A cart's windshield has two panes of 5 mm laminated glass, one above the other with 8 mm between their edges, and this part joins them across the middle. It fits between upright side channels whose mouths are 1030 mm apart; those channels hold the panes' ends, so the joint has to pass on only about 150 N of wind load from each pane. The glass is to be bonded with polyurethane, 1 mm thick on both faces, and the joint must stand -10 to 60 °C, rain and sun. We fit 60 a year.

Glass on both sides of one bar calls for an H section, the same along its whole length. I saw it from a 6063-T6 glazing profile, 1026 mm long, and coat it.

Each slot is 7 mm wide: 5 of glass and 1 of polyurethane on either face. A small rib at the mouth of the inner lip, 1 mm high, holds the pane at the right depth while the bond cures. The web is 4 mm thick and stands 2 mm clear of each glass edge. The section itself does not hold that gap while the bond is wet, and the upper pane weighs about 6 kg, so two rubber blocks 2 mm thick go between the web and each pane and stay there. With them the panes never touch metal edge-on. The model doesn't have these blocks yet.

The lips reach 9 mm over the glass. On one face that is 9 × 1026 = 9234 mm², and 150 N of wind makes under 0.02 MPa. Over 40 K the aluminium grows about 0.6 mm more than the glass, 0.3 at each end, which a 1 mm soft joint can follow. But the bar also needs room to grow: at 1030 mm, just what lies between the channels' mouths, a long cut, the coat or a hot day would make it push them apart. That is why it is sawn to 1026 mm, and the 2 mm left at each end is filled with polyurethane to keep the rain out.

CAD program (build123d, mm):

```python
"""Middle bar."""

import math
from build123d import *

Z = Vector(0, 0, 1)
PILLAR, PILLAR_X = (30, 60, 2, 5), 550
GLASS_T = 5
BOND_LINE = 1  # polyurethane on both faces of a pane; a rib along the inner lip spaces the glass
CHANNEL = ((0, -4), (20, -4), (20, 0), (18, 0), (18, -BOND_LINE), (4, -BOND_LINE), (4, GLASS_T + BOND_LINE), (20, GLASS_T + BOND_LINE), (20, GLASS_T + 4), (0, GLASS_T + 4))
MIDDLE_BAR = ((-13, -4), (13, -4), (13, 0), (11, 0), (11, -BOND_LINE), (2, -BOND_LINE), (2, GLASS_T + BOND_LINE), (13, GLASS_T + BOND_LINE), (13, GLASS_T + 4),
              (-13, GLASS_T + 4), (-13, GLASS_T + BOND_LINE), (-2, GLASS_T + BOND_LINE), (-2, -BOND_LINE), (-11, -BOND_LINE), (-11, 0), (-13, 0))
SCREEN_X = PILLAR_X - PILLAR[0] / 2
END_GAP = 2  # left at each end for saw tolerance, coat and heat growth; filled with polyurethane


def trail(corners, closed=False):
    """Lines through the corners, with an arc at each that has a radius."""
    points, spans = [Vector(c[0], c[1]) for c in corners], []
    for k, (corner, p) in enumerate(zip(corners, points)):
        if len(corner) < 3 or corner[2] <= 0:
            spans.append((p,))
            continue
        a, b = (points[k - 1] - p).normalized(), (points[(k + 1) % len(points)] - p).normalized()
        half, r = math.radians(a.get_angle(b)) / 2, corner[2]
        spans.append((p + a * (r / math.tan(half)), p + (a + b).normalized() * (r / math.sin(half) - r), p + b * (r / math.tan(half))))
    edges = []
    for span, after in zip(spans, spans[1:] + [spans[0] if closed else None]):
        if len(span) == 3:
            edges.append(Edge.make_three_point_arc(*span))
        if after and (after[0] - span[-1]).length > 1e-6:
            edges.append(Edge.make_line(span[-1], after[0]))
    return Wire(edges)


def anticlockwise(corners):
    corners = list(corners)
    return corners if sum(a[0] * b[1] - a[1] * b[0] for a, b in zip(corners, corners[1:] + corners[:1])) > 0 else corners[::-1]


def shifted(corners, by, closed=False):
    """The parallel line, so far to the left."""
    points, out = [Vector(c[0], c[1]) for c in corners], []
    for k, (corner, p) in enumerate(zip(corners, points)):
        a, b = (p - points[k - 1]).normalized(), (points[(k + 1) % len(points)] - p).normalized()
        if not closed:
            a, b = (b if k == 0 else a), (a if k == len(points) - 1 else b)
        q = p + Z.cross(a + b) * (by / (1 + a.dot(b)))
        out.append((q.X, q.Y, *(r - by * math.copysign(1, a.cross(b).Z) for r in corner[2:])))
    return out


def outline(corners, inset=0):
    return Face(trail(shifted(anticlockwise(corners), inset, True), True))


def pad(corners, start, end, plane=Plane.XY, mode=Mode.ADD, taper=0):
    """Extrudes an outline between two heights over a plane."""
    extrude(plane.offset(start) * outline(corners), amount=end - start, dir=plane.z_dir, taper=taper, mode=mode)


section = MIDDLE_BAR
length = 2 * (SCREEN_X - CHANNEL[1][0] - END_GAP)

with BuildPart() as profile:
    pad(section, -length / 2, length / 2)

result = profile.part
```
